Seen from below, a measuring machine's tower is an open sheet cover with a square guide inside, and a ram moving up and down through the guide. Close that opening.

Use the ram's axis as datum, y to the rear. The ram is 80 mm square. The guide is a square tube, 158 mm outside and 124 mm inside; the new part lies against its lower end, and the wall there can take threads. The guide's rear face, y 79, is the rear limit.

The surrounding cover's inside is 134 mm to each side. Its front is an arc of 325 mm radius, foremost at y -120, ending in short flats and 6 mm corners. Its lower edge is 2 mm below the guide. Air escapes downward past the ram and must get out. There is no load but fingers. 100 a year.

A flat plate closes this, and 2 mm is exactly the step between guide and cover, so its underside ends flush with the cover's edge. I take 5052 sheet, laser cut and painted white.

The outline follows the inside of the cover with a 0.6 mm gap, enough for paint and bending error in the cover. At the rear it stops level with the guide.

The window is 84 mm square with 2 mm corners. That leaves 2 mm around the ram: it never touches the ground faces, and spent air blows out through the gap and keeps dust from rising.

Four 4.5 mm holes lie at x ±70.5 and y ±40, in the middle of the guide's 17 mm wall, so M4 screws from below find full metal.

CAD program (CadQuery, mm):

```python
"""Tower lid."""

import math
import cadquery as cq

CLEAR = {3: 3.4, 4: 4.5, 5: 5.5, 6: 6.6, 8: 9, 10: 11}
WALL_W = 22
GUIDE_HALF = 79
TOWER_HALF = 134
TOWER_APEX = -119
TOWER_CORNER_Y = -90
TOWER_CORNER_R = 6
LID_T = 2
RAM_HALF = 40

GUIDE_IN = RAM_HALF + WALL_W


def tower_outline(plane, out, rear):
    """The ram cover's inside, grown by out: a rolled front, a short flat and a bend at each side."""
    flat, corner = 4, cq.Vector(TOWER_HALF - TOWER_CORNER_R, TOWER_CORNER_Y + TOWER_CORNER_R / 2)
    slope = 2 * math.atan((corner.y - TOWER_CORNER_R - TOWER_APEX) / corner.x)
    normal, along = cq.Vector(math.sin(slope), -math.cos(slope)), cq.Vector(math.cos(slope), math.sin(slope))
    bend = corner + normal * TOWER_CORNER_R
    roll = bend - along * flat
    radius = roll.x / math.sin(slope)
    apex = (0, roll.y - radius * (1 - math.cos(slope)) - out)
    r = TOWER_CORNER_R + out
    right = [
        roll + normal * out,
        bend + normal * out,
        corner + (normal + cq.Vector(1, 0)).normalized() * r,
        corner + cq.Vector(r, 0),
        cq.Vector(TOWER_HALF + out, rear),
    ]
    right = [(p.x, p.y) for p in right]
    left = [(-x, y) for x, y in right]
    return (
        plane.moveTo(*left[0])
        .threePointArc(apex, right[0])
        .lineTo(*right[1])
        .threePointArc(right[2], right[3])
        .lineTo(*right[4])
        .lineTo(*left[4])
        .lineTo(*left[3])
        .threePointArc(left[2], left[1])
        .close()
    )


base = cq.Workplane("XY", origin=(0, 0, -LID_T))

lid = tower_outline(base, -0.6, GUIDE_HALF).extrude(LID_T)

opening = (
    cq.Workplane("XY", origin=(0, 0, -LID_T))
    .rect(2 * (RAM_HALF + 2), 2 * (RAM_HALF + 2))
    .extrude(LID_T)
    .edges("|Z")
    .fillet(2)
)

screw_holes = (
    cq.Workplane("XY", origin=(0, 0, -LID_T))
    .rarray(GUIDE_HALF + GUIDE_IN, 2 * 40, 2, 2)
    .circle(CLEAR[4] / 2)
    .extrude(LID_T)
)

result = lid.cut(opening).cut(screw_holes)
```
